- Rod of a hand soap pump: takes the press from head to piston and leads the soap up. Datum: underside of the fixed guide bush at the top of the stroke; the stem must stop against it.
- Bush: 14 mm long, hole 10.2 mm at the datum narrowing to 9.96 mm, 12.4 mm outside.
- Head: its shoulder sits 28 mm up. A 6.68 mm spigot, 10 mm long, is pressed in from there, and its end stops a 4 mm outlet ball with the ball's centre at 17 mm. The ball needs 2 mm of lift.
- Piston: bore 6.8 mm, pressed on from 5 to 12 mm below; above that its upper lip leaves 12.2 mm free.
- Lower stop: a flat roof 29.5 mm below the datum, met after 13 mm of travel.
- 150 N down, about 50 N up. Detergent inside.
- 200,000 a year.

The stem is a hollow PP moulding, 44.5 mm long. PP takes the stretch of the pressed-in spigot while wet with soap. Two core pins form the inside and meet in the 3 mm throat under the ball's seat, a 60 degree cone placed so that the ball rises 2 mm to the spigot.

An 11.8 mm collar, 5 mm high, is the upper stop and fits inside the piston's lip. Its lower face backs the piston. Above it the rod is 10 mm, narrowing by 0.5 degrees like the bush. It has 0.1 mm a side at rest and about 0.2 mm when pressed.

Below the collar a 7 mm pin holds the piston with 0.2 mm of grip and runs on to 16.5 mm below the datum, exactly a stroke above the lower stop. The foot's ring has 16 mm², so a 150 N lean gives about 9 MPa.

CAD program (CadQuery, mm):

```python
"""Stem. A hollow rod with the outlet ball's seat; its origin is the top of the collar. Its foot lands on the spring guide."""

import cadquery as cq
from math import radians, sin, tan

DRAFT = 0.5
EDGE = 0.4  # lead-in chamfers
COLUMN_H = 58
STROKE = 13
SPIGOT_D = 6.6
SPIGOT_L = 10
RISER_D = 3.5
BARREL_L = 44.5
LIP_T = 1.5
RIM_H = 6.5
BUSH_L = 14
STEM_D, STEM_BORE, THROAT_D, COLLAR_D, COLLAR_H, PIN_D, HEAD_GAP = 10, 4, 3, 11.8, 5, 7, 1
GUIDE_H = 9
SEAT_ANGLE = 30  # half the cone of each ball seat
BALL = 4
LIFT = 2


def lean(length, angle=DRAFT):
    """How far a drafted wall moves over this length."""
    return length * tan(radians(angle))


def seat_height(ball, d):
    """Height over a seated ball's centre at which its cone is d across."""
    return d / 2 / tan(radians(SEAT_ANGLE)) - ball / 2 / sin(radians(SEAT_ANGLE))


def rim_height(ball, d):
    """Height of a hole's rim over the centre of a ball that lies against it."""
    return (ball**2 - d**2) ** 0.5 / 2


STOP_Z = COLUMN_H + RIM_H + LIP_T - BUSH_L  # underside of the cylinder cap's bush, the upper stop
STEM_L = BUSH_L + STROKE + HEAD_GAP
FLOOR_Z = COLUMN_H - BARREL_L
STEM_FOOT = FLOOR_Z + GUIDE_H + STROKE  # the stem ends a stroke over the spring guide, the lower stop
OUTLET_Z = STOP_Z + STEM_L - SPIGOT_L - rim_height(BALL, RISER_D) - LIFT

ball, end, mouth = OUTLET_Z - STOP_Z, STEM_FOOT - STOP_Z, SPIGOT_D / 2
throat, pin, chamber = ball + seat_height(BALL, THROAT_D), PIN_D / 2 - lean(-COLLAR_H - end), mouth - lean(STEM_L - ball - 1.5)
stem = (
    cq.Workplane("XZ")
    .polyline([
        (STEM_BORE / 2 + lean(throat - end), end), (pin - EDGE / 2, end), (pin, end + EDGE), (PIN_D / 2, -COLLAR_H),
        (COLLAR_D / 2 - lean(COLLAR_H, 1), -COLLAR_H), (COLLAR_D / 2, 0), (STEM_D / 2, 0), (STEM_D / 2 - lean(STEM_L), STEM_L),
        (mouth + EDGE / 2, STEM_L), (mouth - lean(EDGE), STEM_L - EDGE),
        (chamber, ball + seat_height(BALL, 2 * chamber)), (THROAT_D / 2, throat), (THROAT_D / 2, throat - 1),
        (STEM_BORE / 2, throat - 2),
    ])
    .close()
    .revolve(360, (0, 0, 0), (0, 1, 0))
)

result = stem
```
